- Swallows the laser light that leaks through the first mirror of a 4 kW cutting head: about 12 W, without pause.
- Datum: the underside of the mirror's aluminium block, and the axis of an M30×1.5 thread in it, 14 mm deep.
- The light comes down this axis through a 14 mm hole above the thread.
- The block is water-cooled by its neighbour. The trap gets no water of its own.
- Room: the neighbour's side is 35 mm from the axis. Nothing may hang lower than 160 mm.
- No light may come out, and little may go back to the mirror.
- If the mirror breaks, the full beam arrives until the laser is shut off.
- The head is moved quickly by a robot, in dust and spatter.
- 400 heads a year, one trap each.

Light that is thrown aside at the floor of a deep blind hole meets the wall many times before it finds the way out. The hole here is 22 mm across, wider than the 14 mm beam, and 82 mm deep with the threaded end, down to where its 120° drill point begins. Bare aluminium throws back about nine tenths of such light, so from a flat, bare floor up to 11 of the 12 W could return straight to the mirror, and up to 3.6 kW if the mirror breaks. The drill point throws the light at the wall instead, and the hole is anodised in a black that absorbs at least half of the laser's light, which not every dye does, however black it looks. The leak meets the black some seven times, and only about 1% of it should come back. How much light really returns to the mirror is still to be tested. The full beam burns the black, so a trap that has taken it is replaced. Seven meetings with bare metal can still let about half of that beam, 1.9 kW, out again until the laser is shut off, though aslant, and into a cooled block whose mirror is already lost.

The 12 W leave through the thread and the face round it into the cooled block, so the body is aluminium 6061 in one piece. An anodised layer of 0.02 mm on that face costs only about 0.1 K. Its 68 mm diameter stays 1 mm clear of the neighbour and gives a broad contact face.

The body is 142 mm long, of which the last 66 mm are solid. That makes about 1.3 kg, or 1.2 kJ/K. The leak alone would warm it by only 0.6 K a minute without any cooling. The full 4 kW would heat it by some 3.3 K a second on average, which gives the laser time to shut off. The price is 1.3 kg on a moving head.

It is turned from bar, and anodised all over, which needs no masking. The threaded end is 12 mm long: 9 mm of thread, and a 3 mm relief behind it so that the face seats.

CAD program (CadQuery, mm):

```python
"""Beam trap. z = 0 is the face that seats on the block's underside; z points down, away from the block."""

import cadquery as cq

RELIEF = (13.9, -3, 0)  # thread relief: radius, from, to
HOLE = [(0, -12), (11, -12), (11, 70), (0, 76.35)]  # the hole ends in a drill point of 120 degrees, and is anodised black

body = (
    cq.Workplane("XY")
    .circle(34)
    .extrude(142)
    .faces("<Z").edges().chamfer(1)
    .faces(">Z").edges().chamfer(4)
)

radius, z0, z1 = RELIEF
groove = cq.Workplane("XY", origin=(0, 0, z0)).circle(radius + 6).circle(radius).extrude(z1 - z0)
spigot = cq.Workplane("XY").circle(15).extrude(-12).faces("<Z").edges().chamfer(1).cut(groove)

hole = cq.Workplane("XZ").polyline(HOLE).close().revolve(360, (0, 0), (0, 1))

result = (
    body.union(spigot)
    .cut(hole)
    .faces("<Z").edges(cq.selectors.RadiusNthSelector(0)).chamfer(0.5)
)
```
